A glue syringe stands upright in a holder, its lower end already located. Please design the piece that steadies the barrel near the top and lets an operator swap it with a hex key.

Origin: the barrel's axis at the top face of the holder's back plate; x to the right, y to the rear. The plate is 38 wide and spans y 13 to 22. It has M3 threads at x ±14, y 18. Barrels are usually 25 across, and some makes reach 26. A 25 mm barrel must stand on the axis every time, since the needle's position depends on it. The barrel goes in from above. The next syringe may stand only 50 away on either side, and its own clamp needs some of that space.

The load is a full 30 cc barrel and the tug of its air tube. Solvent wipes are routine. 1,200 a year.

A bore with clearance would leave a 25 mm barrel loose, so I make it 26.2 and shift its centre 0.6 toward the clamp screw, which is 0.42 to the left and 0.42 to the front. This M2.5 screw comes from the front left and pushes the barrel against the far side of the bore, which puts a 25 mm barrel exactly on the axis. A 26 mm barrel then leans 0.5 toward the screw at the ring, which moves its tip about 0.1 the other way, and the operator corrects that in the needle offset.

The ring is milled from 6061 plate 4.5 thick and anodised orange. It reaches 20 to the left and 18 to the right, within the 50 mm pitch. The longer left side carries the clamp screw's pull back to the plate. The front corners are cut at 45°, and the left cut gives the screw 3.3 of thread, about seven turns. At the very front the wall is 1.5, and the screw's push pulls on it. Taken as a plain ring 1.5 thick all round, it sees about 135 MPa at its worst place at a push of 50 N, far more than the barrel needs. 6061-T6 yields at about 275 MPa, so the wall is enough.

A 0.5 lead-in at the top guides the barrel in. Two countersunk M3 screws fix the ring to the plate and leave its top flat for wiping.

The clamp screw sits in the left 45° cut, square to that face and aimed at the barrel's axis, because of the swap when the next syringe stands 50 to the left. The head of an M2.5 x 16 screw ends 31 from the axis and the next ring begins at 32, so a screw straight from the left would leave 1 mm for a hex key whose short leg is about 16. At 45° the head ends 22 to the left of the axis and 22 in front of it. That is 7 ahead of both rings, and the key comes in freely from the front.

The model, in FreeCAD:

```python
"""Top ring."""

import FreeCAD as App
import Part
from FreeCAD import Vector


def pm(*sizes):
    """Each size to both sides of the middle."""
    return [side * size for size in sizes for side in (-1, 1)]


def grid(first, second):
    return [(a, b) for a in first for b in second]


CLEAR = {2.5: 2.9, 3: 3.4, 4: 4.5, 5: 5.5, 6: 6.6, 8: 9}
HEADS = {"ISO4762": {2.5: (4.5, 2.5), 3: (5.5, 3), 4: (7, 4), 5: (8.5, 5), 6: (10, 6)},
         "ISO7380": {3: (5.7, 1.65), 4: (7.6, 2.2), 5: (9.5, 2.75)},
         "ISO7045": {3: (5.6, 2.4), 4: (8, 3.1)},
         "ISO10642": {3: (6.72, 1.86), 4: (8.96, 2.48)}}
LEAD_IN = 0.5
HOLDER_BACK = 22
RING_SCREW_Y = 18
TOP_RING_X, TOP_RING_T, TOP_RING_FRONT, TOP_RING_FLAT, TOP_RING_SCREWS = (-20, 18), 4.5, -15, 18, pm(14)
TOP_RING_BORE = 26.2  # takes 30 cc and 55 cc barrels to 26 across; the screw lays the barrel against its far side
BARREL_D = 25


def on_top(level, pattern):
    """Places on the top face, each a point and the direction out of the face."""
    return [(Vector(x, y, level), Vector(0, 0, 1)) for x, y in pattern]


def drilled(places, d, depth):
    return [Part.makeCylinder(d / 2, depth, point, out * -1) for point, out in places]


def bored(places, d, depth):
    """A seat with a lead-in."""
    return drilled(places, d, depth) + [
        Part.makeCone(d / 2 + LEAD_IN, d / 2, LEAD_IN, point, out * -1) for point, out in places]


def tapped_through(places, m, depth):
    return drilled(places, m, depth)


def countersunk(places, m, depth):
    d, height = HEADS["ISO10642"][m]
    return drilled(places, CLEAR[m], depth) + [
        Part.makeCone(d / 2, m / 2, height, point, out * -1) for point, out in places]


def top_ring_outline():
    (left, right), half = TOP_RING_X, TOP_RING_FLAT / 2
    corners = [(left, HOLDER_BACK), (left, TOP_RING_FRONT - left - half), (-half, TOP_RING_FRONT),
               (half, TOP_RING_FRONT), (right, TOP_RING_FRONT + right - half), (right, HOLDER_BACK)]
    return Part.Face(Part.makePolygon([Vector(x, y, 0) for x, y in corners + corners[:1]]))


def barrel_bore():
    """Its centre lies toward the clamp screw, so that a barrel of BARREL_D on its far side stands on the axis."""
    shift = (BARREL_D - TOP_RING_BORE) / 2 / 2 ** 0.5
    return on_top(TOP_RING_T, [(shift, shift)])


def clamp_place():
    """On the left 45 degree cut, square to it and aimed at the barrel's axis: the hex key comes in from the front."""
    at = (TOP_RING_FRONT - TOP_RING_FLAT / 2) / 2
    return [(Vector(at, at, TOP_RING_T / 2), Vector(-1, -1, 0))]


ring = top_ring_outline().extrude(Vector(0, 0, TOP_RING_T))

# the four upright edges at the front
front_edges = [e for e in ring.Edges
               if abs(e.CenterOfMass.z - TOP_RING_T / 2) < 1e-6 and e.CenterOfMass.y < 0]
ring = ring.makeFillet(1, front_edges)

for tool in (bored(barrel_bore(), TOP_RING_BORE, TOP_RING_T)
             + countersunk(on_top(TOP_RING_T, grid(TOP_RING_SCREWS, [RING_SCREW_Y])), 3, TOP_RING_T)
             + tapped_through(clamp_place(), 2.5, TOP_RING_BORE / 2)):
    ring = ring.cut(tool)

result = ring.removeSplitter()
Part.show(result)
```
